Close the front of a rover's computer case, a folded and powder-coated box of 1.2 mm sheet, 332 mm wide and 74 high outside, with a 1.2 mm radius inside its bends. Measure from the middle of the box's underside and from its front edge. All M3 screws lie 5 mm behind that edge: three through the floor, at 0 and 100 mm to each side; two through each end, 18 and 58 mm up; and four from above through the lid, 50 and 145 mm to each side. The lid's top is 3 mm above the box in the middle and 9 mm above it beyond 117 mm to each side, with 45° slopes, and its front edge should be covered. A panel lamp with an M10 bush and a 16 mm nut sits 142 mm to the right, 24 mm up. The screws hold thin sheet square while the lid carries 20 N. Five a year.

Eleven screws come from four directions, and the sheet can't hold their threads. So the front is a frame as well as a face, milled from 6061-T6 plate on both sides.

- The outer 2 mm follow the outline of box and lid and cover the edges of both, except at the ends of the groove, where 18 mm of each end wall's edge show, flush with the groove's floor.
- Behind that, a frame 10 mm deep goes inside the box and holds its walls square. Its rim is 7 mm wide, and 6.8 at the ends, which gives each M3 more than two diameters of thread, and the screws lie in the middle of its depth.
- The rest is pocketed to a 3.5 mm skin, which saves about 0.4 kg.
- A groove 18 mm wide and 2 deep runs across the face at the lamp's height. The lamp sits in it, where 1.5 mm of metal remain under its nut.

The frame's outer corners have a 2 mm radius, and the pocket's a 7 mm radius for a stout cutter.

The frame is 329.2 mm wide, 0.2 mm less at each end than the bare box is inside. At the full 329.6 mm it wouldn't slide in, because about 0.1 mm of powder on each end wall makes that 0.2 mm too wide. This leaves 0.1 mm of play at each end, and the screws draw the walls up to the frame.

The model, in build123d:

```python
"""Case front. Its outer face lies at x = 0, 2 mm ahead of the box's front edge; y points to the rover's left, and the box's underside is z = 0."""

from build123d import *

SIDES = (1, -1)  # left, right
X, Y, Z = Vector(1, 0, 0), Vector(0, 1, 0), Vector(0, 0, 1)
CASE_L = 224
CASE_W = 332
CASE_H = 74
CASE_T = 1.2  # the box's sheet
FRONT_LIP, FRONT_CORNER = 2, 7
FRONT_T, FRONT_SKIN, FRONT_RIM, FRAME_CORNER = 12, 3.5, 7, 2
FRAME_PLAY = 0.2  # at each end of the frame; the powder on the box's wall takes about half
GROOVE_Z, GROOVE_H, GROOVE_DEPTH = 24, 18, 2
LAMP_Y, LAMP_HOLE = -142, 10.2
FRONT_SCREW_X = CASE_L / 2 - 7
FLOOR_SCREW_Y, END_SCREW_Z = (-100, 0, 100), (18, 58)
LID_T, BAND_H, BAND_Y = 3, 6, 117
LID_SCREW_Y = (-145, -50, 50, 145)


def at(point, way=Z, across=None):
    """A place whose z axis points along way."""
    way = Vector(way)
    return Location(Plane(Vector(point), x_dir=across or (X if abs(way.X) < 0.5 and abs(way.Z) > 0.5 else Z.cross(way).cross(-way)), z_dir=way))


def slab(x0, x1, y0, y1, z0, z1, mode=Mode.ADD):
    with Locations(((x0 + x1) / 2, (y0 + y1) / 2, (z0 + z1) / 2)):
        Box(abs(x1 - x0), abs(y1 - y0), abs(z1 - z0), mode=mode)


def rods(d, length, points, way=Z, mode=Mode.ADD):
    with Locations(*[at(p, way) for p in points]):
        Cylinder(d / 2, length, align=(Align.CENTER, Align.CENTER, Align.MIN), mode=mode)


def holes(d, depth, points, way=Z):
    rods(d, depth, points, way, Mode.SUBTRACT)


def lid_section(bottom):
    """Across the case: a low field between two raised bands."""
    low, high, side = LID_T, LID_T + BAND_H, CASE_W / 2
    half = [(side, bottom), (side, high), (BAND_Y, high), (BAND_Y - BAND_H, low)]
    return half + [(-y, z) for y, z in reversed(half)]


def case_front_face():
    with BuildSketch() as face:
        Polygon(*[(y, CASE_H + z) for y, z in lid_section(-CASE_H)], align=None)
        fillet([v for v in face.vertices() if abs(v.X) == BAND_Y - BAND_H], FRONT_CORNER)
    return face.sketch


inside_w, inside_h, middle, screw_x = CASE_W - 2 * CASE_T, CASE_H - CASE_T, (CASE_H + CASE_T) / 2, FRONT_SCREW_X - CASE_L / 2
with BuildPart() as front:
    with BuildSketch(Plane.YZ):
        add(case_front_face())
    extrude(amount=-FRONT_LIP)
    with BuildSketch(Plane.YZ.offset(-FRONT_LIP)):  # the frame that the body and the lid are screwed to
        with Locations((0, middle)):
            RectangleRounded(inside_w - 2 * FRAME_PLAY, inside_h, FRAME_CORNER)
    extrude(amount=FRONT_LIP - FRONT_T)
    with BuildSketch(Plane.YZ.offset(-FRONT_SKIN)):
        with Locations((0, middle)):
            RectangleRounded(inside_w - 2 * FRONT_RIM, inside_h - 2 * FRONT_RIM, FRONT_CORNER)
    extrude(amount=-FRONT_T, mode=Mode.SUBTRACT)
    slab(-GROOVE_DEPTH, 0, -CASE_W / 2, CASE_W / 2, GROOVE_Z - GROOVE_H / 2, GROOVE_Z + GROOVE_H / 2, Mode.SUBTRACT)
    holes(LAMP_HOLE, FRONT_SKIN, [(0, LAMP_Y, GROOVE_Z)], -X)
    holes(3, FRONT_RIM, [(screw_x, y, CASE_H) for y in LID_SCREW_Y], -Z)
    holes(3, FRONT_RIM, [(screw_x, y, CASE_T) for y in FLOOR_SCREW_Y])
    for s in SIDES:
        holes(3, FRONT_RIM, [(screw_x, s * inside_w / 2, z) for z in END_SCREW_Z], -Y * s)

result = front.part
```
